- Holds a rotary encoder with a cord pulley on its shaft, on top of an extensometer's mast.
- Datum: the mast's centre plane and the shaft's axis, which is square to that plane and 30 mm above a flat 10 mm aluminium plate.
- The cord runs 15 mm from the centre plane; the pulley's outer face is at 18 mm.
- Encoder: body 38 mm across and 30 mm long, pilot 20 mm, three M3 threads on a 30 mm circle, shaft 21 mm long towards the centre plane.
- The plate can be drilled from 44 to 54 mm from the centre plane. Flush screw heads lie nearer in, a cable grommet further out.
- A hood closes in at 74 mm to the side and 60 mm above the plate.
- Two cord ends pull down with 8 N in all, steadily.
- 300 a year, dry.

An angle does the job: an upright for the encoder and a foot on the plate. The upright stands 24 mm from the centre plane, 6 mm clear of the pulley. The encoder sits on its far side, and the shaft reaches back through a 20.2 mm hole that centres the pilot. Three 3.4 mm holes take its screws.

The foot turns outwards under the encoder, where there is room. Its two 4.5 mm holes lie 25 mm either side of the shaft, so a screwdriver comes down past the 38 mm body. That makes the bracket 64 mm wide.

The cords pull 31 mm from those screws: 8 N x 31 mm = 250 N mm. In 1.9 mm sheet that is under 10 MPa. The pull is steady, so the slight bend doesn't disturb the reading.

Galvanised sheet needs no paint in a dry hood. One laser-cut blank with one fold, tumbled, makes the part.

CAD program (build123d, mm):

```python
"""Encoder bracket."""

from math import acos, cos, radians, sin, tan
from build123d import *

STOUT = 1.9
CLEAR = {3: 3.4, 4: 4.5, 5: 5.5, 6: 6.6, 8: 9, 10: 11, 12: 13.5}
UP = (0, 0, 1)
LEFT = (-1, 0, 0)
RIGHT = (1, 0, 0)
AFT = (0, 1, 0)
SIDES = (-1, 1)
MAST_TOP = 1919
MAST_PLATE = 10
HOOD_POST = 60
BRACKET_X = 24
SHEAVE_Z = MAST_TOP + MAST_PLATE + HOOD_POST / 2  # the cord pulleys run clear, midway between head plate and lid


def at(x=0, y=0, z=0, way=UP):
    """A place whose z points along way: out of the face, for a screw or its hole."""
    return Location(Plane((x, y, z), x_dir=AFT if abs(way[0]) == 1 else RIGHT, z_dir=way))


def on(points, z=0, way=UP):
    return [at(x, y, z, way) for x, y in points]


def ring(d, angles, x=0, y=0):
    return [(x + d / 2 * cos(radians(a)), y + d / 2 * sin(radians(a))) for a in angles]


def outline(corners, plane=Plane.XY):
    """A sketch through corners (u, v), or (u, v, radius) where they are rounded."""
    points, ends, arcs = [Vector(c[0], c[1]) for c in corners], [], []
    for k, (corner, p) in enumerate(zip(corners, points)):
        if len(corner) == 2:
            ends.append((p, p))
            continue
        a, b = (points[k - 1] - p).normalized(), (points[(k + 1) % len(points)] - p).normalized()
        half, r = acos(a.dot(b)) / 2, corner[2]
        ends.append((p + a * (r / tan(half)), p + b * (r / tan(half))))
        arcs.append(Edge.make_three_point_arc(ends[-1][0], p + (a + b).normalized() * (r / sin(half) - r), ends[-1][1]))
    lines = [Edge.make_line(ends[k - 1][1], end[0]) for k, end in enumerate(ends) if (ends[k - 1][1] - end[0]).length > 1e-6]
    face = Face(Wire.combine(lines + arcs, 1e-5)[0])
    return plane * (face if face.normal_at().Z > 0 else -face)


def folded(line, t, plane=Plane.XY):
    """The section of a bent sheet: the metal lies left of line, and the inside radius is t."""
    points = [Vector(*p) for p in line]
    ways = [(b - a).normalized() for a, b in zip(points, points[1:])]
    near, far = [], []
    for p, a, b in zip(points, [ways[0], *ways], [*ways, ways[-1]]):
        q, turn = p + Vector(UP).cross(a + b) * (t / (1 + a.dot(b))), a.cross(b).Z
        radii = ((), ()) if abs(turn) < 1e-9 else ((2 * t,), (t,)) if turn > 0 else ((t,), (2 * t,))
        near.append((p.X, p.Y, *radii[0]))
        far.append((q.X, q.Y, *radii[1]))
    return outline(near + far[::-1], plane)


def boss(d, z0, z1, places=(Location(),), mode=Mode.ADD):
    with Locations(*[place * Pos(0, 0, (z0 + z1) / 2) for place in places]):
        Cylinder(d / 2, z1 - z0, mode=mode)


def drill(places, d, depth):
    boss(d, -depth, 0, places, Mode.SUBTRACT)


ENCODER_HOLES, BRACKET_FOOT = ring(30, (90, 210, 330)), [(46, s * 25) for s in SIDES]
BRACKET_DROP = MAST_TOP + MAST_PLATE - SHEAVE_Z

with BuildPart() as part:
    extrude(folded([(BRACKET_X, 22), (BRACKET_X, BRACKET_DROP), (54, BRACKET_DROP)], STOUT, Plane.XZ), 32, both=True)
    drill([at(BRACKET_X, way=LEFT)], 20.2, STOUT)
    drill([at(BRACKET_X, y, z, LEFT) for y, z in ENCODER_HOLES], CLEAR[3], STOUT)
    drill(on(BRACKET_FOOT, BRACKET_DROP + STOUT), CLEAR[4], STOUT)

result = part.part
```
